Inside the central ring of a shaker table, crossing ribs hold up the deck. This rib runs through the centre.

- Ring: 390.47 mm inside radius, 317 mm high; deck on top, open below.
- Three ribs of the same thickness cross it at right angles: one at the centre and one 200 mm to each side. All keep the full height.
- Rib, ring and deck are welded together, and the ribs must hold each other upright before that.
- Load: 680 kg at 9 g plus its weight is 67 kN. Taking half of it on the two ribs through the centre, this one bears 17 kN at its middle.
- The table is shaken, so keep it light.
- Sixteen a year.

Ribs that cross at full height must either be cut into pieces or slotted. Three slots to half height let each rib stay in one length, and the grid stands by itself for welding. The same piece serves in both directions, turned over.

It is laser cut from 7.94 mm 6061-T6 plate, 778.9 mm long, which leaves 1 mm to the ring at each end for the weld to fill. With a close fit of 0.05 mm the rib might not go in: the laser errs by some 0.2 mm and a rolled ring by up to 1 mm across, together 1.2 mm, against 0.1 mm of room in all. Here there are 2 mm. The slots are 8.44 mm wide: 0.25 mm of play on each side of the crossing rib.

The weakest place is the middle slot, where 158.5 mm of height remains. The bending moment is 17 kN × 779 / 4 = 3.3 kN m and the section modulus 7.94 × 158.5² / 6 = 33,200 mm³, so the stress is 100 MPa. Welded 6061 yields at about 110 MPa, but bears less when shaken for weeks. The rib therefore relies on the deck, welded on top, to carry part of this load, which is to be tested.

The part in CadQuery (millimetres):

```python
"""Middle hub rib."""

from math import sqrt
import cadquery as cq

RIM_THICK = 9.53
RIB_HEIGHT = 317
DECK_PITCH = 100
HUB_R = 400
HUB_RIB_THICK, HUB_RIB_PITCH = 7.94, 2 * DECK_PITCH
TAB_PLAY = 0.25


def hub_rib(offset):
    length = 2 * sqrt((HUB_R - RIM_THICK - RIB_GAP) ** 2 - (offset + HUB_RIB_THICK / 2) ** 2)
    slots = (
        cq.Workplane("XY")
        .pushPoints([(k * HUB_RIB_PITCH, RIB_HEIGHT / 2) for k in (-1, 0, 1)])
        .rect(HUB_RIB_THICK + 2 * TAB_PLAY, RIB_HEIGHT)
        .extrude(HUB_RIB_THICK)
    )
    return cq.Workplane("XY").rect(length, RIB_HEIGHT).extrude(HUB_RIB_THICK).cut(slots)


RIB_GAP = 1  # to the ring at each end, for the errors of laser and ring; the weld fills it
offset = 0

result = hub_rib(offset)
```
